At the elbow of a painting robot, the cables cross through a hub that must be open for assembly and service, and tight in use. Design the cover for that opening.

The hub's face is flat, milled and 216 mm across, with a round opening of 168 mm. Eight M5 threads lie on a 188 mm circle about the same centre, the first at 22.5°. A soft rubber ring, 1.5 mm thick, goes underneath. Inside, the air is up to 5 kPa above the booth; outside there is overspray and thinner.

The elbow is carried 1.3 m from the shoulder, so each extra kilogram costs the shoulder drive about 13 N m. The cover turns with the forearm and bears nothing else. Expect 200 a year.

Weight counts here, so I want a thin plate that still stays flat. At 5 kPa the opening sees 111 N, or 14 N a screw. A 3.04 mm steel disc, taken as simply supported on the 188 mm screw circle, bulges about 0.05 mm at its centre. The screws are only 72 mm apart, which keeps its rim down on the rubber. It weighs 0.8 kg; plate of twice the thickness would add another 0.8 kg and 10 N m at the shoulder.

The disc is 206 mm across. It covers the opening by 19 mm all round, leaves 9 mm from each hole's centre to the edge, and stays 5 mm inside the hub's face. The holes are 5.5 mm for M5.

S235 sheet is cheap and takes paint well. The laser cuts disc and holes together, with no machining after it.

The model, in build123d:

```python
"""Hub cover."""

import math
from typing import NamedTuple
from build123d import *

SHOULDER_X, SHOULDER_Z = 300, 580
UPPER_ARM = 1300  # axis 2 to axis 3
UP, DOWN, FRONT, REAR, FAR, NEAR = (Vector(v) for v in ((0, 0, 1), (0, 0, -1), (1, 0, 0), (-1, 0, 0), (0, 1, 0), (0, -1, 0)))
FLOOR = Vector(0, 0, 0)
SHOULDER = Vector(SHOULDER_X, 0, SHOULDER_Z)
ELBOW = SHOULDER + UP * UPPER_ARM
NECK_Y = (122, 176)


def at(origin, way, side=None):
    """A place whose z axis points along way."""
    return Location(Plane(origin, side or (FRONT if abs(way.X) < 0.01 else FAR if abs(way.Y) < 0.01 else UP.cross(way)), way))


def spun(origin, way, rows, angle=360, start=0):
    """A solid of revolution through rows (place along way, radius)."""
    points = [(0, 0, rows[0][0]), *((r, 0, w) for w, r in rows if r), (0, 0, rows[-1][0])]
    return Solid.revolve(Face(Wire.make_polygon(points)), angle, Axis.Z).rotate(Axis.Z, start).moved(at(origin, way))


def rod(origin, way, r, start, end):
    return spun(origin, way, [(start, r), (end, r)])


def cut(*solids):
    add(list(solids), mode=Mode.SUBTRACT)


CLEAR = {3: 3.4, 4: 4.5, 5: 5.5, 6: 6.6, 8: 9, 10: 11, 12: 13.5, 16: 17.5, 20: 22}
SHEET = 3.04
GASKET = 1.5
HUB_COVER_PLACE = at(ELBOW + FAR * (NECK_Y[1] + GASKET), FAR)
HUB_COVER_D = 206


def spots(place, points, z=0):
    return [(place * Pos(u, v, z)).position for u, v in points]


def way_of(place):
    return Plane(place).z_dir


def round_of(place, z, diameter, angles):
    if isinstance(angles, tuple):
        angles = [angles[1] + 360 * k / angles[0] for k in range(angles[0])]
    return spots(place, [(diameter / 2 * math.cos(math.radians(a)), diameter / 2 * math.sin(math.radians(a))) for a in angles], z)


class Screws(NamedTuple):
    """A pattern of screws: seats are under the heads, way points to the heads, grip is what they clamp."""
    name: str
    m: int
    length: float
    grip: float
    seats: list
    way: Vector
    kind: str = "ISO4762"

    @property
    def places(self):
        return [at(p, self.way) for p in self.seats]


def pattern(name, m, length, grip, place, z, pcd, angles, sign=1, kind="ISO4762"):
    return Screws(name, m, length, grip, round_of(place, z, pcd, angles), way_of(place) * sign, kind)


HUB_COVER_SCREWS = pattern("Hub cover screw", 5, 12, SHEET + GASKET, HUB_COVER_PLACE, SHEET, 188, (8, 22.5), kind="ISO7380")


def local(points, way, home):
    back = home.inverse()
    return [(back * Pos(p)).position for p in points], way_of(back * at(FLOOR, way))


def sheet(w, h, t, r=5):
    with BuildSketch() as blank:
        Circle(w / 2) if h is None else RectangleRounded(w, h, r)
    extrude(blank.sketch, t)


def lasered(points, d):
    cut(*[rod(Vector(u, v), UP, d / 2, -1, 15) for u, v in points])


def flat(screws, home):
    return [(p.X, p.Y) for p in local(screws.seats, screws.way, home)[0]]


with BuildPart() as cover:
    sheet(HUB_COVER_D, None, SHEET)
    lasered(flat(HUB_COVER_SCREWS, HUB_COVER_PLACE), CLEAR[5])

result = cover.part
```
